This part is the middle deck of a freezer drawer rack, 2,000 a year. One drawer slides on it and another passes beneath.

Datum: the rack's front edge, x = 0, and the deck's sliding face, z = 0.
- Side uprights have inner faces 136.4 mm apart. On the right they cover only x = 0 to 25 and x = 537 to 552; between them that side is open.
- The front joints lie at x = 6 and 19, z = 8.4.
- The back's inner face is at x = 551.4, with 0.6 mm corner radii.
- The drawer above is 132.8 mm wide, 133.6 at its rear corners, and needs side guidance. The one below has the same width, and its rear wall reaches z = -2.

A full drawer weighs 25 N. Left hanging 450 mm out, it bears on the front edge with 70 N; the lower one pushes up with 45 N. Range: -86 to 121 °C, washed.

The open side needs a stiff edge, and the drawers need guides above and below the deck. I use 0.8 mm stainless steel 304, laser cut and press braked, with its sides bent both ways.

Between the uprights, 15 mm flanges turn down. Half a drawer's weight over 532 mm gives 12.5 x 532/8 = 831 N·mm, or 28 MPa on the flange alone. At the four corners, 15 mm tabs turn up for spot welding, 24 mm long in front and 14 mm behind. Tabs and flanges stand 134.8 mm apart inside: 1 mm each side of a drawer, 0.6 mm at its rear corners. The sheet leaves 1.2 mm above the drawer below.

Where an up bend meets a down bend, a 2 mm relief with a round end lets each fold freely. The front relief is the weak spot: I expect local yield there under a full drawer left hanging, so it needs a test and a hand under the drawer.

The model, in CadQuery:

```python
"""Shelf. Long flanges turned down, and a weld tab turned up at each corner; z = 0 is the sliding face."""

import cadquery as cq

LENGTH = 552
WIDTH = 138
SHEET = 0.6
SHELF_T = 0.8
POST_T = 1.0
CORNER_R = 2
CORE_W = WIDTH - POST_T - SHEET  # over the flanges of top, base and shelves
CORE_L = LENGTH - 1.5  # ends short of the bends of the back
FLANGE = 15
POST_W = 25
FRONT_TAB, REAR_TAB, RELIEF = 24, 14, 2  # the shelves' tabs lie behind the posts
WELD_D, WELD_DENT = 3, SHEET / 10  # the electrodes press these dents when the pieces are welded in their jigs; nothing cuts them
WELD_UP = 9
FRONT_WELD_PITCH = 13
POST_WELD_X = [(POST_W + s * FRONT_WELD_PITCH) / 2 for s in (-1, 1)]


def rounded_block(start, end, width, floor, tip, r):
    """Block from floor to tip, its long edges at the floor rounded."""
    return (
        cq.Workplane("YZ", origin=(start, 0, (floor + tip) / 2))
        .rect(width, abs(tip - floor))
        .extrude(end - start)
        .edges("|X")
        .edges("<Z" if tip > floor else ">Z")
        .fillet(r)
    )


def folded(start, end, tip):
    """Bent sheet with both flanges reaching to z = tip, the corners of their tips rounded."""
    outside, inside = (-SHELF_T, 0) if tip > 0 else (0, -SHELF_T)
    return (
        rounded_block(start, end, CORE_W, outside, tip, 2 * SHELF_T)
        .cut(rounded_block(start, end, CORE_W - 2 * SHELF_T, inside, tip, SHELF_T))
        .edges("|Y")
        .edges(">Z" if tip > 0 else "<Z")
        .fillet(CORNER_R)
    )


rear = CORE_L - REAR_TAB
spans = [(0, FRONT_TAB, FLANGE), (FRONT_TAB + RELIEF, rear - RELIEF, -FLANGE), (rear, CORE_L, FLANGE)]
flat_w = CORE_W - 4 * SHELF_T

shelf = cq.Workplane("XY").box(CORE_L, flat_w, SHELF_T).translate((CORE_L / 2, 0, -SHELF_T / 2))
for start, end, tip in spans:
    shelf = shelf.union(folded(start, end, tip))

reliefs = (
    cq.Workplane("XY")
    .pushPoints([(x, s * flat_w / 2) for x in (FRONT_TAB + RELIEF / 2, rear - RELIEF / 2) for s in (-1, 1)])
    .circle(RELIEF / 2)
    .extrude(FLANGE, both=True)
)
shelf = shelf.cut(reliefs)

for side in (-1, 1):
    dents = (
        cq.Workplane("XZ", origin=(0, side * (CORE_W / 2 - SHELF_T), 0))
        .pushPoints([(x, WELD_UP - SHEET) for x in POST_WELD_X])
        .circle(WELD_D / 2)
        .extrude(-side * WELD_DENT)
    )
    shelf = shelf.cut(dents)

result = shelf
```
